Inside a hanging lifter's box, this part holds a 2.3 kg battery and a circuit board. The battery is 94 wide (x), 151 tall (y) and 65 deep (z), with its edges rounded by 2. Its two terminals, with their plugs on, stick out 7 at the right, from y = 50 to 66. Datum: on the box's back, behind the battery's middle.

The box has M4 clearance holes at (±39, -80) and (0, 80), with screws from behind. The board, 120 x 62, stands on edge to the left, with its holes at (y, z) = (-35, 44), (20, 44), (75, 44), (-35, 13) and (75, 13).

A strap, 32 wide and 1.5 thick, crosses the battery's front with its underside at z = 70.5, and presses on it through 4 mm of foam. It hooks in at the left and takes two M4 screws at (57.5, ±9) from the front. Stay between x = -75 and 70.

The lifter hangs with either -y or +x downward. The battery must come out forward with the board in place. Make 300 a year.

Gravity may point two ways, so the battery needs a floor at its lower end and a wall at its right. I fold both from one laser-cut blank of 1.5 mm steel.

The ledge under the battery is 58 mm wide and 40 mm high. The battery's 23 N act 33 mm above the tray's floor, which bends it with 34 MPa. Round reliefs at its bend keep the sheet from tearing.

The right cheek ends in a flange that turns outward at the strap's level and holds two clinch nuts, so the screws go in from the front. The left cheek is 120 mm long, like the board, and has five holes for standoffs. Near its top is a slot, 33 mm long, for the strap's end, with 5 mm of sheet above it.

Both cheeks leave 0.5 mm beside the battery, and nothing overlaps its front, so it slides straight out. The sheet is zinc plated.

CAD program (CadQuery, mm):

```python
"""Battery tray. The battery stands on the ledge. The left cheek carries the board and takes the strap's tongue, and the right one takes its screws."""

import cadquery as cq

SHEET, BEND_R = 1.5, 1.5
CORNER = SHEET + BEND_R
COVER_R = 3
CLINCH_HOLE = 5.4
STANDOFF_HOLE = 4.2
BATTERY = (94, 151, 65)
FOAM_FITTED = 4
BATTERY_PLAY, TRAY_L, TRAY_FLANGE, LEDGE_W, LEDGE_H, BEND_RELIEF = 0.5, 172, 16, 58, 40, 2
TRAY_X, LEDGE_Y = BATTERY[0] / 2 + BATTERY_PLAY + SHEET, BATTERY[1] / 2 + SHEET
TRAY_SCREWS = [(-39, -80), (39, -80), (0, 80)]
STRAP_W = 32
TONGUE_PLAY = 1
SLOT_WEB = 5
STRAP_UNDER = SHEET + BATTERY[2] + FOAM_FITTED
STRAP_SCREWS = [(57.5, y) for y in (-9, 9)]
CHEEK_TOP = STRAP_UNDER + SHEET + SLOT_WEB
BOARD = (120, 62)
BOARD_AT = (20, 38)
BOARD_SCREWS = [(-55, -6), (0, -6), (55, -6), (-55, 25), (55, 25)]


def bent_wall(plane, reach, top, width):
    """A wall bent up from the floor, with its outer face at the plane's x = reach."""
    return (
        cq.Workplane(plane)
        .moveTo(reach - 2 * CORNER, 0)
        .lineTo(reach - CORNER, 0)
        .tangentArcPoint((reach, CORNER), relative=False)
        .lineTo(reach, top)
        .lineTo(reach - SHEET, top)
        .lineTo(reach - SHEET, CORNER)
        .tangentArcPoint((reach - CORNER, SHEET), relative=False)
        .lineTo(reach - 2 * CORNER, SHEET)
        .close()
        .extrude(width / 2, both=True)
    )


CHEEK = cq.Plane((SHEET - TRAY_X, *BOARD_AT), (0, 1, 0), (-1, 0, 0))  # the inner face of the tray's left cheek, under the board's middle

floor = (
    cq.Workplane("XY")
    .box(2 * (TRAY_X - CORNER), TRAY_L, SHEET, centered=(True, True, False))
    .edges("|Z")
    .fillet(COVER_R)
)
ledge_gap = (
    cq.Workplane("XY", origin=(0, -TRAY_L / 2, 0))
    .rect(LEDGE_W + 2 * BEND_RELIEF, TRAY_L - 2 * (LEDGE_Y - CORNER))
    .extrude(SHEET)
)
reliefs = (
    cq.Workplane("XY")
    .pushPoints([(side * (LEDGE_W + BEND_RELIEF) / 2, CORNER - LEDGE_Y) for side in (-1, 1)])
    .circle(BEND_RELIEF / 2)
    .extrude(SHEET)
)

ledge = bent_wall(cq.Plane((0, 0, 0), (0, -1, 0), (-1, 0, 0)), LEDGE_Y, LEDGE_H, LEDGE_W)
left_cheek = bent_wall(cq.Plane((0, BOARD_AT[0], 0), (-1, 0, 0), (0, 1, 0)), TRAY_X, CHEEK_TOP, BOARD[0])
right_cheek = (
    cq.Workplane("XZ")
    .moveTo(TRAY_X - 2 * CORNER, 0)
    .lineTo(TRAY_X - CORNER, 0)
    .tangentArcPoint((TRAY_X, CORNER), relative=False)
    .lineTo(TRAY_X, STRAP_UNDER - CORNER)
    .tangentArcPoint((TRAY_X + BEND_R, STRAP_UNDER - SHEET), relative=False)
    .lineTo(TRAY_X - SHEET + TRAY_FLANGE, STRAP_UNDER - SHEET)
    .lineTo(TRAY_X - SHEET + TRAY_FLANGE, STRAP_UNDER)
    .lineTo(TRAY_X + BEND_R, STRAP_UNDER)
    .tangentArcPoint((TRAY_X - SHEET, STRAP_UNDER - CORNER), relative=False)
    .lineTo(TRAY_X - SHEET, CORNER)
    .tangentArcPoint((TRAY_X - CORNER, SHEET), relative=False)
    .lineTo(TRAY_X - 2 * CORNER, SHEET)
    .close()
    .extrude(STRAP_W / 2, both=True)
)

tongue_slot = (
    cq.Workplane("XY", origin=(-TRAY_X, 0, STRAP_UNDER - TONGUE_PLAY))
    .rect(2 * CORNER, STRAP_W + TONGUE_PLAY)
    .extrude(SHEET + TONGUE_PLAY)
)
clinch_holes = (
    cq.Workplane("XY")
    .pushPoints(TRAY_SCREWS + STRAP_SCREWS)
    .circle(CLINCH_HOLE / 2)
    .extrude(CHEEK_TOP)
)
standoff_holes = (
    cq.Workplane(CHEEK)
    .pushPoints(BOARD_SCREWS)
    .circle(STANDOFF_HOLE / 2)
    .extrude(CORNER)
)

result = (
    floor.cut(ledge_gap)
    .cut(reliefs)
    .union(ledge)
    .union(left_cheek)
    .union(right_cheek)
    .cut(tongue_slot)
    .cut(clinch_holes)
    .cut(standoff_holes)
)
```
